Two thermostats must feel the water in a cast iron boiler without letting it out when they are changed.

- The pocket screws into a vertical face with a G 1/2 parallel thread (20.96 mm, 14 threads an inch). The wall is 13 mm thick there, and the space behind is free to 75 mm from the face.
- It takes two phials side by side, each 6.5 in diameter and 55 long. From the end of each comes a 1.5 mm capillary, 2 mm off the phial's centre, to opposite sides of the plane through both phials' axes.
- The phials must not slip out in service, yet must come out by hand with a simple tool.
- Water: up to 3 bar and about 90 °C, often dirty.
- The thread is sealed with jointing compound and tightened with a spanner.
- 3,000 are needed a year.

Brass resists the water, conducts heat well and turns cleanly, so I turn the pocket in one piece from 24 mm hexagon bar. The 10 mm head is left hexagonal for the spanner.

Two 6.5 mm phials need 13 mm, so the bore is 13.5. The body is 16.5 across, which leaves a 1.5 mm wall. At 3 bar its hoop stress is 0.3 x 8.25 / 1.5 = 1.7 MPa, so the wall can stay thin for quick response. The body reaches 60 mm behind the face, which puts 47 mm of it in the water.

The bore is 62 deep from the head's outer end, so the phials lie wholly inside and end 7 mm below that end. A 2 mm cross hole in the head takes a split pin in front of them. The capillaries leave off centre and pass beside it. The 14 mm thread has a relief under the head, so that the head seats fully.

The model, in OpenSCAD:

```openscad
// Thermostat pocket.

$fn = 96;

HALF_INCH = 20.96;
POCKET_HEAD = 10;
POCKET_THREAD = 14;
POCKET_L = 60;
POCKET_D = 16.5;
POCKET_BORE = 13.5;
POCKET_DEEP = 62;
POCKET_AF = 24;
PIN_D = 2;
eps = 0.01;

// A hole with the point of a 118 degree drill, down from z = 0.
module drilled(d, depth) {
    rotate_extrude()
        polygon([[0, -depth - 0.3 * d], [d / 2, -depth], [d / 2, eps], [0, eps]]);
}

module head() {
    cylinder(d = POCKET_AF / cos(30), h = POCKET_HEAD, $fn = 6);
}

module stem() {
    rotate_extrude()
        difference() {
            polygon([
                [0, eps], [HALF_INCH / 2, eps],
                [HALF_INCH / 2, 1.5 - POCKET_THREAD], [HALF_INCH / 2 - 1.5, -POCKET_THREAD],
                [POCKET_D / 2, -POCKET_THREAD],
                [POCKET_D / 2, 1 - POCKET_L], [POCKET_D / 2 - 1, -POCKET_L], [0, -POCKET_L]
            ]);
            // thread relief
            translate([9, -3.15]) square([3, 3.15 + 2 * eps]);
        }
}

module bore() {
    translate([0, 0, POCKET_HEAD]) drilled(POCKET_BORE, POCKET_DEEP);
}

module pin() {
    translate([0, 0, POCKET_HEAD / 2])
        rotate([90, 0, 0])
            cylinder(d = PIN_D, h = 2 * POCKET_AF, center = true);
}

difference() {
    union() {
        head();
        stem();
    }
    bore();
    pin();
}
```
